Design the sliding link between connecting rod and cylinder on a model locomotive's valve gear. The datum is the wrist pin's centre; x points away from the cylinder, z up.

- Wrist pin: 0.7 mm, turning in this part.
- A guide rivet runs in a fixed slot along z = 1.45. Another rivet, at (-3.8, -1.25), works a swinging lever. Both have 0.5 mm tails that are flared over this part.
- The cylinder is a blind 0.95 mm bore at z = 0. Its mouth moves between x = -5.2 and -9.0 over the 3.8 mm stroke, and its floor is 5.2 mm beyond the mouth.
- The piston rod must never leave the bore or strike its floor.
- It carries almost no load unless it sticks; then the connecting rod can push with about 5 N, 0.6 N of it sideways.
- Bright metal look; 20,000 a year.

Crosshead, piston rod and lever arm all move together, so they are one flat stamping of 0.3 mm nickel silver, with no joints to work loose.

The piston rod reaches 10 mm from the wrist pin. At the far end of the stroke 1.0 mm is still in the bore, and at the near end its tip stops 0.4 mm from the floor. It is 0.65 mm wide, 0.72 mm across its corners, so it slides freely in 0.95 mm. Its end narrows to 0.3 mm to find the bore at assembly.

A single guide rivet would let the part rock. The piston rod in its bore is the second guide, and the two keep it level. The upper plate is 3.6 mm long and surrounds the guide rivet. The arm below ends in a 1.1 mm eye. The wrist hole is 0.8 mm to turn on its pin, and the two rivet holes are 0.52 mm, close on their tails.

CAD program (FreeCAD, mm):

```python
"""Crosshead. With piston rod and union link. Origin: the wrist pin. Drawn flat: y here is the brief's z, and z runs through the sheet."""

import FreeCAD as App
import Part
from FreeCAD import Vector

FLANGE_R = 4.5
AXLE_Z = FLANGE_R
SHEET = 0.3
BAR_Z = 5.95
UNION_PIN = (-3.8, -1.25)
PISTON_ROD = 10
ROD_W = 0.65
RIVET_TAIL = 0.5
RIVET_D = 0.7
TAIL_HOLE, PIVOT_HOLE = RIVET_TAIL + 0.02, RIVET_D + 0.1


def stamping(outline, eyes, holes):
    """A flat link: a polygon with round eyes (x, y, d), less holes (x, y, d)."""
    wire = Part.makePolygon([Vector(x, y, 0) for x, y in [*outline, outline[0]]])
    link = Part.Face(wire).extrude(Vector(0, 0, SHEET))
    for x, y, d in eyes:
        link = link.fuse(Part.makeCylinder(d / 2, SHEET, Vector(x, y, 0)))
    for x, y, d in holes:
        link = link.cut(Part.makeCylinder(d / 2, SHEET, Vector(x, y, 0)))
    return link.removeSplitter()


def pointed(x, z=0):
    """The forward end of a rod or tang, from its upper edge to its lower; the point leads it into its hole."""
    return [(x + 0.5, z + ROD_W / 2), (x, z + 0.15), (x, z - 0.15), (x + 0.5, z - ROD_W / 2)]


guide, w, (ux, uz) = BAR_Z - AXLE_Z, ROD_W / 2, UNION_PIN
outline = [*pointed(-PISTON_ROD), (-0.5, -w), (-0.3, uz + 0.22), (ux, uz + 0.22), (ux, uz - 0.25), (0.4, uz - 0.25), (0.9, 0), (0.9, 0.55), (1.7, 0.6), (1.9, 0.8), (1.9, 2.2), (1.7, 2.4),
           (-1.5, 2.4), (-1.7, 2.2), (-1.7, 0.8), (-1.5, 0.65), (-0.6, 0.65), (-0.6, w)]

result = stamping(outline, [(0, 0, 1.7), (ux, uz, 1.1)], [(0, 0, PIVOT_HOLE), (0, guide, TAIL_HOLE), (ux, uz, TAIL_HOLE), (-1.1, guide, 0.4), (1.2, guide, 0.4)])
Part.show(result)
```
